- In a 2,000 A switch, two copper blades grip a tongue from both sides. This part sits on one blade, its twin on the other. On a fault they must pull the blades together; at rated current they must hardly hinder closing.
- Datum: the pole's middle plane. The blade, 24 wide, lies from 10 to 18 mm; its back has a central recess, 11.5 across and 1 deep.
- A spring of 11 outside diameter presses on this part's back with 127 N and must stay centred.
- Each blade carries 500 A, and 26 kA at a fault's peak. Its contacts then push it off with an estimated 200 N. Two outer blades, 34 to 42 mm from the middle plane, carry as much each, and together pull it outward.
- The blades swing about an axis across their middle. Fixed tongues begin 42 from that axis.
- The rotor's pocket is 30.8 wide and ends at 23.6; beside the blade it reaches in to 3.
- 4,800 a year.

Iron on both blades closes a magnetic path round them, and the two halves attract. I make each half a channel, pressed from iron powder and sintered, so that flanges, boss and spring seat come finished from the die.

The channel is 24.4 wide inside, for the 24 mm blade, with back and flanges about 3 thick. The flanges end 4 mm from the middle plane, so the two irons stand 8 apart. At rated current, 1,000 A across two such gaps gives 4π×10⁻⁷ × 1,410 / 0.016 = 0.11 T at the peak, a pull of about 2 N. At a fault the iron saturates. With 1.6 T on tips of 2 × 2.9 × 66 = 383 mm² I estimate 390 N, still to be tested.

At 66 long, the corners sweep a radius of 36 and stay inside the tongues at 42. A boss 0.8 high enters the blade's recess, and a seat 1 deep behind it centres the spring.

CAD program (CadQuery, mm):

```python
"""Blade iron. Half a magnetic lock round the inner blades, which the outer ones would pull off their tongue. The wide gap keeps its pull and its eddy loss small at rated current.

At a peak of 105 kA the current presses an inner blade on with 420 N and an outer one with 870 N; the contacts of each repel it with 200 N.

z = 0 is the blade's contact face, 10 from the pole's middle plane; z points away from that plane, and y runs along the blade."""

import math
import cadquery as cq

BLADE = 8
BLADE_WIDTH = 24
IRON, IRON_INSIDE, IRON_LENGTH, IRON_GAP = 3, BLADE_WIDTH + 0.4, 66, 8
INNER_FACE = 10
IRON_WIDTH, IRON_TIP = IRON_INSIDE + 2 * IRON, IRON_GAP / 2 - INNER_FACE
SPRING_SEAT = (11.5, 1)


def boss(diameter, z, draft):
    """A pressed boss or recess, of that diameter at the first height and wider at the second."""
    length = z[1] - z[0]
    wide = diameter / 2 + length * math.tan(math.radians(draft))
    return cq.Workplane(obj=cq.Solid.makeCone(diameter / 2, wide, length, cq.Vector(0, 0, z[0])))


def iron_channel(beyond):
    """The room between the flanges, and so far beyond their tips."""
    mouth = IRON_INSIDE / 2 + 0.1
    half = [(IRON_INSIDE / 2, BLADE), (mouth, IRON_TIP + 1), (mouth, IRON_TIP - beyond)]
    return (
        cq.Workplane("XZ")
        .polyline([*half, *[(-x, z) for x, z in half[::-1]]])
        .close()
        .extrude(IRON_LENGTH / 2, both=True)
        .edges("|Y and >Z")
        .fillet(0.2)
    )


back, (seat, deep) = BLADE + IRON, SPRING_SEAT
result = (
    cq.Workplane("XY", origin=(0, 0, IRON_TIP))
    .box(IRON_WIDTH, IRON_LENGTH, back - IRON_TIP, centered=(True, True, False))
    .cut(iron_channel(1))
    .union(boss(seat - 0.5, (BLADE - deep + 0.2, BLADE), 10))
    .cut(boss(seat, (back - deep, back), 10))
)
```
